Inside the left end wall of a cold frame, near the rear, the separate boards need tying together so that they stay flush. The same piece carries the hook in which the folded lid prop rests.

Heights are from the bottom edge of the wall, on this part's centreline:

- Two boards, each 70 mm high, with a tapered board above them from 140 to 156.5 mm.
- The top of that board slopes at 9.9 degrees, higher towards the front. The lid shuts just above it, and nothing may stand up into its way.
- The hook is a stock item of 3 mm wire with 9 mm of thread, screwed in at 137 mm from the inside of the box. It carries only the prop, under 20 g.
- The thread should not run on into the wall.

Damp, unheated, outdoors. 3,000 a year.

A flat strip across the boards does the tying, so I take 40 x 10 mm pine and crosscut it. Ten millimetres is just enough to hold the hook's 9 mm thread without letting it reach the wall.

The strip starts at the bottom edge of the wall and is 151.5 mm high on its centreline. That laps 11.5 mm onto the tapered board and stops 5 mm below its top. I saw the upper end at the same 9.9 degrees, from 148 mm on the rear edge to 155 on the front, so the 5 mm stays even across the width; a square end would come closer to the lid at its rear corner.

The hook gets a 2 mm pilot right through, at 137 mm, with 14.5 mm of wood above it. The load is tiny, so the pilot only has to stop the thread from splitting the strip.

CAD program (CadQuery, mm):

```python
"""Hook batten."""

import cadquery as cq
from math import asin, atan2, degrees, hypot, radians, tan

DEPTH = 400
PLANK_H, PLANK_T, PLANK_R = 70, 15, 3
FOOT_H = 20
REAR_TOP, FRONT_TOP = FOOT_H + 2 * PLANK_H, FOOT_H + 3 * PLANK_H
BATTEN_W, BATTEN_T, BATTEN_Y, BATTEN_DROP = 40, 10, 117, 5
WEDGE_GAP = 0.4  # the shut lid lies on the front plank, just clear of the wedges
HINGE_RISE = 2
KNUCKLE_R = 2.5
HOOK_Z = 157
HOOK_PILOT = (2, BATTEN_T)


def swing(run, rise, clear):
    """Angle of a line from a pivot that passes so far to the left of a point."""
    return degrees(atan2(rise, run) + asin(clear / hypot(run, rise)))


AXIS_Y, AXIS_Z = DEPTH / 2 + KNUCKLE_R, REAR_TOP + HINGE_RISE
SLOPE = swing(AXIS_Y + DEPTH / 2 - PLANK_T + PLANK_R, FRONT_TOP - PLANK_R - AXIS_Z, PLANK_R)


def rim(y):
    """Height of the wedges' top line."""
    return AXIS_Z + (AXIS_Y - y) * tan(radians(SLOPE)) - WEDGE_GAP


SHORT_BATTEN_H = rim(BATTEN_Y) - BATTEN_DROP - FOOT_H

half = BATTEN_W / 2
rise = half * tan(radians(SLOPE))
blank = (
    cq.Workplane("XZ")
    .polyline([(-half, 0), (half, 0), (half, SHORT_BATTEN_H + rise), (-half, SHORT_BATTEN_H - rise)])
    .close()
    .extrude(BATTEN_T / 2, both=True)
)

size = HOOK_PILOT
pilot = (
    cq.Workplane("XZ", origin=(0, BATTEN_T / 2, HOOK_Z - FOOT_H))
    .circle(size[0] / 2)
    .extrude(size[1])
)

result = blank.cut(pilot)
```
